Inside the handle of a tyre-inflating gun, this part carries air from the inlet plug up to the gun's body, and also holds the plastic handle sleeve between the two. The sleeve bears on the body 69 mm up from the plug's seat, and has a 10.3 mm hole at its lower end. The body's port begins at 69, with an M10 x 1 thread 7 mm deep and a 5 mm air passage beyond it. The plug has the same thread, 10.5 mm deep, below the seat. Pressure is 8 bar, and the hose may be tugged with 100 N. The yearly number is 100,000.

One piece can be both pipe and tie rod: screwing the plug onto it pulls the sleeve against the body. It is 6061-T6 aluminium tube, 10 mm across with a 2 mm wall, cut to length and threaded. The outside is already the thread's diameter and passes the sleeve's hole with 0.3 mm to spare.

The 6 mm bore is wider than the body's 5 mm passage, so the tube doesn't throttle the air. About 1.4 mm of wall stays under the thread, or 32 mm² of metal, and a 100 N tug loads it to 3 MPa.

At 84.5 mm long, it enters the body by 6.5 mm and the plug by 9, without touching the bottom of either. Both ends have 12 mm of thread, so the run-out never reaches a seat and the tube fits either way round. Parallel threads alone would leak at 8 bar, so both joints are screwed together with anaerobic thread sealant.

CAD program (FreeCAD, mm):

```python
"""Air tube. z = 0 is the plug's seat; z runs down toward the plug, so the gun's body lies at negative z."""

import FreeCAD as App
import Part
from FreeCAD import Vector

TUBE_SEAT = 69
AIR_TUBE = (10, 2, -TUBE_SEAT - 6.5, 9)


def tube(d, wall, z0, z1):
    base = Vector(0, 0, z0)
    outer = Part.makeCylinder(d / 2, z1 - z0, base)
    bore = Part.makeCylinder(d / 2 - wall, z1 - z0, base)
    return outer.cut(bore)


result = tube(*AIR_TUBE)
Part.show(result)
```
